This insulating part carries the two moving contacts of a 30 A, 240 V switch: copper blades with tangs 2 x 9 mm that end 3 mm past its axis, level at ON and raised 36° at OFF. Along the axis from the first blade's midplane, positive toward the drive, the second blade is at -35 mm, closed bearings of 15.8 and 15.2 mm bore span +1.4 to +10 and -33.6 to -25, a fixed stop 11.7 mm wide stands below the axis from 24 mm radius at +8 to +17, a spring passes at +17.6, and a 2 mm steel arm at 21.5 to 32.5 mm radius reaches in to +13.9, striking 66° above and 6° below the blades. A welded contact puts up to 5.2 N m on it (at most a third of the handle's 11.4, plus the spring's 1.4), arcs burn nearby, and we need 60,000 a year.

One end takes a blow and the rest swings two live blades, so this is a disc and a bar in one piece. It is injection moulded in flame-retardant, glass-filled PBT, which suits thin ribs and close seats beside arcs.

- **Bar:** it slides endwise into the closed bearings with 0.15 mm radial clearance. Its 0.5° taper is also the mould's draft.
- **Disc:** 60 mm across and 5.8 mm thick, with a pocket 3.8 mm deep for the arm. The arm bears on 8.5 x 3.2 mm at about 26 mm radius, so 5.2 N m gives 200 N, or 7.4 MPa. Ribs about 3.3 mm thick back the struck faces; most of the rest is cored.
- **Stop:** a notch in the rim allows 36°.
- **Blade seats:** 0.08 mm tighter than the tangs, and blind, with over 4 mm of plastic behind the middle of each. One side core forms them and three pockets between, which thin the bar.

The part in FreeCAD (millimetres):

```python
"""Rotor. At ON, with the blades along +x; z = 0 is the disc's back, 11.3 mm from the first blade's midplane, and +z points toward the drive."""

from math import cos, radians, sin, sqrt, tan

import FreeCAD as App
import Part
from FreeCAD import Vector

PLATE = 2
PAST_OFF, PAST_ON, TILT = 62, 46, 50  # at OFF and ON the cam, which carries the steel arm, rests this far past the spring's dead centre; that lies TILT from +y toward +x
CAM_SWING, ROTOR_SWING = (PAST_OFF + PAST_ON) / 2, 18  # each side of the middle
ARM_MID = PAST_OFF - TILT - CAM_SWING  # the cam's arm in the middle of its swing
POLES = (-9.5, 25.5)
DRAFT = 1
DISC_X, DISC_T, DISC_R, POCKET, BAR_R, BAR_BORE, BAR_L, BAR_DRAFT = 50.8, 5.8, 30, 3.8, 7.8, 5.2, 50.5, 0.5  # rotor
STOP_W, STOP_R = 12, 24  # the fixed stop in the rotor's notch
BLADE_OFF = 14
BLADE_T = 2
BLADE_TANG = 9
TANG_END = -3


def at(angle, offset, radius):
    """The point at this radius on the line that runs offset to the left of the ray at angle."""
    along, a = sqrt(radius**2 - offset**2), radians(angle)
    return Vector(along * cos(a) - offset * sin(a), along * sin(a) + offset * cos(a), 0)


def corner(angle, offset, radius, aside, outward):
    """A fillet's start on such a line, middle, and end on the circle; its centre lies aside and outward of them."""
    a = radians(angle)
    centre = at(angle, offset + aside, radius + outward)
    on_line = centre - Vector(-sin(a), cos(a), 0) * aside
    on_circle = centre * (radius / centre.Length)
    toward = on_line + on_circle - centre * 2
    toward.normalize()
    return on_line, centre + toward * abs(aside), on_circle


def outline(z, runs):
    """A closed wire at z, of lines (two points) and arcs (three points)."""
    edges = [(Part.LineSegment(*run) if len(run) == 2 else Part.Arc(*run)).toShape() for run in runs]
    return Part.Wire(edges).translated(Vector(0, 0, z))


def sector(inner, outer, half_angle, margin, rotation, z, grow=0):
    """Room about +y, rotated, in which a pin of radius margin swings half_angle each way."""
    mid = 90 + rotation
    right, left = mid - half_angle, mid + half_angle
    inner, margin, r = inner - grow, margin + grow, 1 + grow
    start = corner(right, -margin, inner, r, r)
    end = corner(left, margin, inner, -r, r)
    far_right, far_left = at(right, -margin, outer), at(left, margin, outer)
    return outline(z, [
        (start[0], far_right),
        (far_right, at(mid, 0, outer), far_left),
        (far_left, end[0]),
        end,
        (end[2], at(mid, 0, inner), start[2]),
        start[::-1],
    ])


def coring(z, shrink=0):
    """Coring, which leaves ribs behind the faces that are struck."""
    hub, rim, rib = BAR_R + shrink, DISC_R - 2.5 - shrink, STOP_R - 3.5 - shrink
    arm, stop = PLATE / 2 + 3.5 + shrink, STOP_W / 2 + 3.5 - 0.1 + 0.1 + shrink
    r, rib_r = 1 - shrink, 1 + shrink
    arm_mid, stop_mid = 90 + middle, 270 - ROTOR_SWING
    a, b = arm_mid + lost, stop_mid - ROTOR_SWING
    c, d = stop_mid + ROTOR_SWING, arm_mid - lost + 360
    first, last = at(a, arm, hub), at(d, -arm, hub)
    c1 = corner(a, arm, rim, r, -r)
    c2 = corner(b, -stop, rim, -r, -r)
    c3 = corner(b, -stop, rib, rib_r, rib_r)
    c4 = corner(c, stop, rib, -rib_r, rib_r)
    c5 = corner(c, stop, rim, r, -r)
    c6 = corner(d, -arm, rim, -r, -r)
    return outline(z, [
        (first, c1[0]),
        c1,
        (c1[2], at((a + b) / 2, 0, rim), c2[2]),
        c2[::-1],
        (c2[0], c3[0]),
        c3,
        (c3[2], at(stop_mid, 0, rib), c4[2]),
        c4[::-1],
        (c4[0], c5[0]),
        c5,
        (c5[2], at((c + d) / 2, 0, rim), c6[2]),
        c6[::-1],
        (c6[0], last),
        (last, at(arm_mid + 180, 0, hub), first),
    ])


def rotor_bar(radius, start, end):
    """A drafted round along z that has this radius at the disc's back, z = 0."""
    slope = tan(radians(BAR_DRAFT))
    return Part.makeCone(radius + start * slope, radius + end * slope, end - start, Vector(0, 0, start))


def blade_slots():
    """Blind seats for the blades, and the coring between them."""
    seats = [x + BLADE_OFF - DISC_X for x in POLES]
    width, thick = BLADE_TANG - 0.08, BLADE_T - 0.08
    slots = [Part.makeBox(2 * BAR_R, width, thick, Vector(TANG_END, -width / 2, z - thick / 2)) for z in seats]
    depth = 2 * BAR_R + 1
    mouth = TANG_END + 2 * BAR_R
    for step in (-10, 0, 10):
        z = sum(seats) / 2 + step
        ends = []
        for x, inset in ((mouth, 0), (mouth - depth, depth * tan(radians(DRAFT)))):
            y, h = 8 / 2 - inset, 7.5 / 2 - inset
            ends.append(Part.makePolygon([
                Vector(x, -y, z - h), Vector(x, y, z - h), Vector(x, y, z + h), Vector(x, -y, z + h), Vector(x, -y, z - h),
            ]))
        slots.append(Part.makeLoft(ends, True, True))
    return slots


lost, middle = CAM_SWING - ROTOR_SWING, ARM_MID - ROTOR_SWING
disc_draft = DISC_T * tan(radians(BAR_DRAFT))
pocket_draft = POCKET * tan(radians(BAR_DRAFT))

rotor = Part.makeCone(DISC_R, DISC_R - disc_draft, DISC_T)
notch = (STOP_R - 1, DISC_R + 5, ROTOR_SWING, STOP_W / 2 - 0.1, 180 - ROTOR_SWING)
rotor = rotor.cut(Part.makeLoft([sector(*notch, 0), sector(*notch, DISC_T, disc_draft)], True, True))

floor = DISC_T - POCKET
rotor = rotor.cut(Part.makeLoft([coring(DISC_T), coring(floor, pocket_draft)], True, True))
arm_room = (BAR_R, DISC_R + 5, lost, PLATE / 2 + 0.2, middle)  # the cam's arm strikes its ends
rotor = rotor.cut(Part.makeLoft([sector(*arm_room, DISC_T), sector(*arm_room, floor, -pocket_draft)], True, True))

thrust_face = Part.makeCylinder(BAR_R + 2.5, 0.9, Vector(0, 0, -0.9))
rotor = rotor.multiFuse([thrust_face, rotor_bar(BAR_R, -BAR_L, 0)]).removeSplitter()
rotor = rotor.cut(rotor_bar(BAR_BORE, -BAR_R, DISC_T))
for slot in blade_slots():
    rotor = rotor.cut(slot)

result = rotor.removeSplitter()
Part.show(result)
```
